A 3 mm cable runs through the middle of a robot joint drive, inside a shaft spinning at up to 5,700 rpm. Keep the two apart, and carry the ring magnet that reports the joint's angle.

Everything is measured from the outer end of the output flange. The flange has a 6.5 mm bore, 8 mm long, and turns with the joint. Behind it, the spinning shaft has a 6.6 mm bore and ends at 44.6 mm. The magnet is 14 mm outside, 5.75 mm inside and 1.6 mm thick. Its front face belongs at 45.2 mm, and a sensor chip waits 0.8 mm beyond its rear face. The cable lies in nylon sleeving of 5 mm nominal outside diameter.

The part turns with the flange and must not disturb the magnet's field. Fourteen per robot make 21,000 a year.

Sleeving and spinning shaft leave a ring between 5 and 6.6 mm. I use a 5 mm bore and a 0.6 mm wall: 6.2 mm outside, with 0.2 mm of air to the shaft all round. A wall this thin over 47 mm needs a stiff metal, and stainless steel 304 is practically non-magnetic.

The tube is turned from tube stock, supported by a tailstock so that it doesn't bend away from the tool. At the front it swells to 6.53 mm, a 0.03 mm press fit in the flange, with a tapered lead-in. An 8 mm head, 0.8 mm thick, stops it on the flange's end and so fixes the magnet's depth without adjustment.

At the rear it steps down to 5.7 mm. The shoulder locates the magnet's front face at 45.2 mm, and the tube ends flush with the magnet's rear, clear of the chip. Only 0.35 mm of wall is left there, enough for a bonded magnet that carries no load.

CAD program (FreeCAD, mm):

```python
"""Small cable tube. Z points out of the drive, and z = 0 lies 1.5 mm behind the flange's outer end."""

import FreeCAD as App
import Part
from FreeCAD import Vector

PRESS = 0.03  # a pressed part is so much larger than its seat


class SMALL:
    flange = 6.5
    pilot_height = 1.5
    tube = (6.2, 0.6)
    tube_steps = (8, 6.5, 5.7)
    tube_end = 45.3
    output_magnet = (14, 1.6)


TUBE_HEAD = 0.8


def magnet_at(s):
    """The cable tube's shoulder for the output encoder's magnet."""
    return s.tube_end - s.output_magnet[1]


def tube_outline(s):
    """Outside from rear to front, and inside from front to rear."""
    (head, seat, step), r, top = s.tube_steps, s.tube[0] / 2, s.pilot_height + TUBE_HEAD
    outside = [
        (step / 2, -s.tube_end),
        (step / 2, -magnet_at(s)),
        (r, -magnet_at(s)),
        (r, -s.flange),
        ((seat + PRESS) / 2, 1 - s.flange),
        ((seat + PRESS) / 2, s.pilot_height),
        (head / 2, s.pilot_height),
        (head / 2, top),
    ]
    return outside, [(r - s.tube[1], top), (r - s.tube[1], -s.tube_end)]


s = SMALL

outside, inside = tube_outline(s)
points = [Vector(x, 0, z) for x, z in outside + inside]
profile = Part.Face(Part.makePolygon(points + points[:1]))
part = profile.revolve(Vector(0, 0, 0), Vector(0, 0, 1), 360)

result = part
Part.show(result)
```
